At the tail of a patient couch, two side girders have to be joined, and the far end of a 25 mm ball screw held. The girders' inner faces are 510 mm apart and 73 mm high there, each with M8 screws at heights 17 and 56. Measured from the middle and the girders' lower edge, the screw's bearing (47 mm outside, 14 wide) is at 177, height 32. An encoder caps it with M4 screws 32 mm to each side. The cradle's runners arrive at 221 on both sides, height 47: one must meet a hard stop with up to 4 kN, the other an M12 × 1 limit sensor. Two bars that carry a cover end at 111 to each side, height 53, on M8 screws. A bundle of small cables passes too. Yearly need: 12.

Everything here lies in one plane between the girders, so a single flat bar does it: S355, 510 × 73 × 20 mm, laser-cut, with the bearing seat bored afterwards.

The weakest section is at the bearing's hole, where only 26 mm of height remains. The 4 kN stop load acts 34 mm from the girder and gives about 115 N·m there. On 26 × 20² / 6 = 1,733 mm³ that is 66 MPa, well within S355.

The 20 mm also seats the 14 mm bearing fully, with room for the screw's end behind it, and gives the M8 screws in its ends an edge to enter.

The hard stop is the head of an M5 screw in a tapped hole at 221. The sensor has its M12 × 1 thread at the same place on the other side. A 26 mm hole at 170, on the side away from the screw, takes the cables.

CAD program (CadQuery, mm):

```python
"""Tail bar. Drawn from the couch's middle and the floor: the girders' lower edge lies at y = 628.
The runners arrive at the face at z = 0; the encoder sits on the face at z = 20."""

import math
import cadquery as cq

SEAT = 2
GUIDE_20_TOP = 30
NUT_OFFSET = 38
BEARING_D = 47
ENCODER_SCREWS = [(-32, 0), (32, 0)]
BULKHEAD_T = 20
GIRDER_Y = 255
GIRDER_TOP = 701
TAIL_Z = 628
LONG_Z = 660
RUNNER_Y = GIRDER_Y + SEAT - GUIDE_20_TOP
RUNNER_T = 12
LONG_Y = RUNNER_Y - RUNNER_T - NUT_OFFSET
PITCH = {3: 0.5, 4: 0.7, 5: 0.8, 6: 1, 8: 1.25, 10: 1.5, 12: 1.75, 16: 2, 20: 2.5}
CLEAR = {3: 3.4, 4: 4.5, 5: 5.5, 6: 6.6, 8: 9, 10: 11, 12: 13.5, 16: 17.5, 20: 22}
TOOLING_D = 7.5  # holes that hold a plate on the router
DRILL_POINT = math.tan(math.radians(31))


def tap(plane, spots, d, depth):
    """The room that blind tapped holes take below the plane, with their core hole."""
    core, end = round(d - PITCH[d] + 0.01, 1), depth + math.ceil(2 * PITCH[d])
    tool = (
        cq.Workplane("XZ")
        .polyline([
            (0, 0),
            (d / 2, 0),
            (d / 2, -depth),
            (core / 2, -depth),
            (core / 2, -end),
            (0, -end - core / 2 * DRILL_POINT),
        ])
        .close()
        .revolve(360, (0, 0, 0), (0, 1, 0))
        .val()
    )
    return cq.Workplane(plane).pushPoints(spots).eachpoint(lambda loc: tool.moved(loc), useLocalCoordinates=True)


def moved(spots, x, y):
    return [(x + a, y + b) for a, b in spots]


POST = (92, 130)
INSET_BAR_HIGH = 40
INSET_BAR_SPOTS = [(side * sum(POST) / 2, GIRDER_TOP - INSET_BAR_HIGH / 2) for side in (1, -1)]

TAIL_SENSOR, TAIL_STOP = ((side * (RUNNER_Y - RUNNER_T / 2), 675) for side in (-1, 1))
TAIL_SCREWS, TAIL_CABLE_HOLE, TAIL_TOOLING = (645, 684), (-170, 662), [(-60, 665), (60, 665)]

bar = (
    cq.Workplane("XY")
    .moveTo(0, (TAIL_Z + GIRDER_TOP) / 2)
    .rect(2 * GIRDER_Y, GIRDER_TOP - TAIL_Z)
    .extrude(BULKHEAD_T)
    .faces(">Z")
    .workplane(origin=(0, 0, BULKHEAD_T))
    .pushPoints([(LONG_Y, LONG_Z)])
    .hole(BEARING_D)
    .pushPoints([TAIL_CABLE_HOLE])
    .hole(26)
    .pushPoints([TAIL_SENSOR])
    .hole(12)  # M12 x 1, the sensor's fine thread, not the pitch in the table
    .pushPoints([TAIL_STOP])
    .hole(5)
    .pushPoints(INSET_BAR_SPOTS)
    .hole(CLEAR[8])
    .pushPoints(TAIL_TOOLING)
    .hole(TOOLING_D)
)

encoder_face = cq.Plane(origin=(0, 0, BULKHEAD_T), xDir=(1, 0, 0), normal=(0, 0, 1))
bar = bar.cut(tap(encoder_face, moved(ENCODER_SCREWS, LONG_Y, LONG_Z), 4, 10))

# girder screws, in the bar's ends
for side in (1, -1):
    end_face = cq.Plane(origin=(side * GIRDER_Y, 0, BULKHEAD_T / 2), xDir=(0, 1, 0), normal=(side, 0, 0))
    bar = bar.cut(tap(end_face, [(z, 0) for z in TAIL_SCREWS], 8, 2 * 8))

result = bar
```
